On each side of a 1,000 kg transport vehicle, a drive wheel and a caster share the load through a rocking arm. Heights are from the floor, lengths from the pivot's axis.

- Pivot: a 25 mm shaft pressed in at 170 mm height. Its bearing seats leave 48 mm between them and stand on a ledge at 126 mm, which ends 42 mm ahead and 42 mm behind.
- Ahead: the gearmotor's mounting plate, 106 mm long, centred at 110 mm, its top at 165 mm. The wheel brings up to 3.5 kN, 72 mm outboard of the arm, and 0.9 kN lengthwise at the floor.
- Behind: the caster's plate, 80 mm long, centred at 109 mm, its top at 118 mm. It brings up to 3.5 kN, 25 mm outboard.
- Swing of 3 degrees each way, ended by rubber buffers: one above, 140 mm behind, its face at 151 mm; one below, 167 mm behind, its face at 109 mm.
- Ceiling: 218 mm as far as 10 mm behind the pivot, 199 mm from there to 58 mm behind, then 166 mm.
- 300 a year.

The two mounting plates lie at different heights with the pivot between them, so the arm is a cranked shape. I cut it from a single 25 mm S355 plate by laser; the plates are welded under it. The pivot bore is reamed only after that, because welding would pull it out of true.

Above the gearmotor the arm reaches 196 mm, or 202 mm with the wheel right up, under the ceiling. That leaves 31 mm of depth at the neck behind the motor's plate, which is the weakest place. There 3.5 kN on a 62 mm lever gives 54 MPa in bending, the 0.9 kN at the floor, 180 mm below, adds 40 and, being 72 mm outboard, another 20 by bending the neck sideways, and the wheel's 72 mm offset adds about 59 MPa of shear: some 155 MPa together, 45% of the 345 MPa yield at this thickness.

At the pivot the arm is 56 mm deep, to make up for the bore. Its foot at 140 mm clears the ledge by 14 mm. Behind the foot the underside slopes down past the ledge's rear edge, 6 mm clear at rest and 3 mm with the tail right down.

The tail lies between 118 and 143 mm. It stands 8 mm below the upper buffer and 9 mm above the lower one, which allows about 3 degrees of swing.

CAD program (CadQuery, mm):

```python
"""Rocker arm, drawn flat. The sketch's x (Y in the names) runs rearward from the vehicle's middle, with the pivot at 160; its y (Z in the names) is the height above the floor."""

import cadquery as cq

WHEEL_D = 200
AXLE_Y, AXLE_Z = 50, WHEEL_D / 2
GEAR_SIDE = 110
PIVOT_Y = 160
PIVOT_Z = 170
ARM_T, ARM_BORE, ARM_FOOT, ARM_CROWN, ARM_TOP, ARM_TAIL, PAD_T = 25, 25, 140, 196, 143, 333, 10
CASTER_Y = 269
CASTER_H = 108
ARM_UNDER = CASTER_H + PAD_T

over = AXLE_Z + GEAR_SIDE / 2 + PAD_T
arm = (
    cq.Workplane("XY")
    .polyline([(AXLE_Y - 44, over), (AXLE_Y + 62, over), (PIVOT_Y - 18, ARM_FOOT), (PIVOT_Y + 32, ARM_FOOT), (CASTER_Y - 44, ARM_UNDER), (ARM_TAIL, ARM_UNDER), (ARM_TAIL, ARM_TOP),
               (CASTER_Y - 36, ARM_TOP), (PIVOT_Y + 18, ARM_CROWN), (AXLE_Y, ARM_CROWN), (AXLE_Y - 44, over + 12)])
    .close()
    .extrude(ARM_T)
    .edges("|Z")
    .fillet(5)
    .faces(">Z")
    .workplane(origin=(PIVOT_Y, PIVOT_Z, ARM_T))
    .hole(ARM_BORE)
)

result = arm
```
